Design the outer skin of the lid for a field rover's equipment box; 100 a year. It lives in sun, rain and mud.

Datum: the lid's lower edge, z = 0, on the box's centre. The box's flange below is 298 x 200 mm with 28 mm corners. A stiffening frame is glued inside. Its land is 292.4 x 194.4 and fills z 0 to 1.2; inside that, a ring 273.9 x 173.9 rises to z 9.6, and wants 1 mm of elastic sealant above it.

Four latch bases are glued on from outside, at x ±70 on both long sides. Each is 39.2 wide, with its underside at z 2.8 and its inner face at y 95.8 there, leaning 15 degrees inward as it rises. The latches are 50 wide and swing on pins at y ±99.7, z 5.4. Each presses its base down with about 22 N.

Sun and a hundred lids a year point to ASA sheet, vacuum formed over one raised tool. I draw a 1.4 mm wall. The skirt rises 3.5 mm with 3 degrees of draft, and then a bevel, 47 degrees from upright, runs in to a flat top. The bevel sheds water and stiffens the edge.

The height is 12 mm, which puts the roof's inside at 10.6 and leaves the frame its 1 mm of sealant. Both edges of the bevel have a 4 mm radius outside and 2.6 inside, so the sheet is not drawn thin over a sharp corner.

Each latch base gets a dent with its floor at z 2.7, which leaves 0.1 for glue. The underside of that floor lies at 1.3, just above the frame's land, so the latch's push goes down into the frame. The pin stands 2.5 mm outside the land's edge, so the 22 N also tips the base outward, with 55 N mm. Over the base's 39.2 mm that bends the 1.4 mm skin to about 4 MPa, a tenth of ASA's strength, which it bears. The dent's sides lean 15 degrees to match the base and to release from the tool. At its floor it is 52 mm wide, 1 mm clear of the latch on each side.

The model, in build123d:

```python
"""Lid."""

import math
from build123d import *

SIDES = (-1, 1)
LID_L, LID_W, LID_CORNER, LID_H, LID_WALL = 298, 200, 28, 12, 1.4
LID_SKIRT, LID_DRAFT, LID_BEVEL, LID_EDGE = 3.5, 3, 47, 4  # the bevel's angle is from upright
LEDGE_UP = 2.7
LEDGE_DEEP = 3.6
LEDGE_DRAFT = 15
LEDGE_EDGE = 1
LATCH_X = 70
LATCH_W = 50


def level(builder, z):
    """The edges that lie at one height."""
    return builder.edges().filter_by(lambda e: abs(e.bounding_box().min.Z - z) + abs(e.bounding_box().max.Z - z) < 1e-3)


def ledge_room(inset):
    """The dent for a latch's base; y points outward from the lid's edge."""
    wider = inset / math.cos(math.radians(LEDGE_DRAFT))
    with BuildPart() as room:
        with BuildSketch():
            RectangleRounded(LATCH_W + 0.6 + 2 * wider, 2 * (LEDGE_DEEP + wider), 1 + wider)
        extrude(amount=LID_H + 1, taper=-LEDGE_DRAFT)
        split(bisect_by=Plane.XY.offset(LEDGE_UP - inset))
        fillet(level(room, LEDGE_UP - inset), LEDGE_EDGE / 2 + inset)
    return room.part


def lid_form(inset):
    """The solid that the lid's outside (inset 0) or inside (inset LID_WALL) bounds."""
    narrower = inset / math.cos(math.radians(LID_DRAFT))
    turn = math.radians(LID_BEVEL - LID_DRAFT) / 2
    knee = LID_SKIRT - inset * math.sin(math.radians(LID_DRAFT) + turn) / math.cos(turn)
    with BuildPart() as form:
        with BuildSketch():
            RectangleRounded(LID_L - 2 * narrower, LID_W - 2 * narrower, LID_CORNER - narrower)
        extrude(amount=knee, taper=LID_DRAFT)
        extrude(form.faces().sort_by(Axis.Z)[-1], amount=LID_H - inset - knee, taper=LID_BEVEL)
        fillet(level(form, knee) + level(form, LID_H - inset), LID_EDGE - inset)
        with Locations(*(Location((end * LATCH_X, side * LID_W / 2), 90 - side * 90) for end in SIDES for side in SIDES)):
            add(ledge_room(inset), mode=Mode.SUBTRACT)
        if inset < LEDGE_EDGE:
            fillet(form.edges(Select.NEW), LEDGE_EDGE - inset)
    return form.part


with BuildPart() as lid:
    add(lid_form(0))
    add(lid_form(LID_WALL), mode=Mode.SUBTRACT)

result = lid.part
```
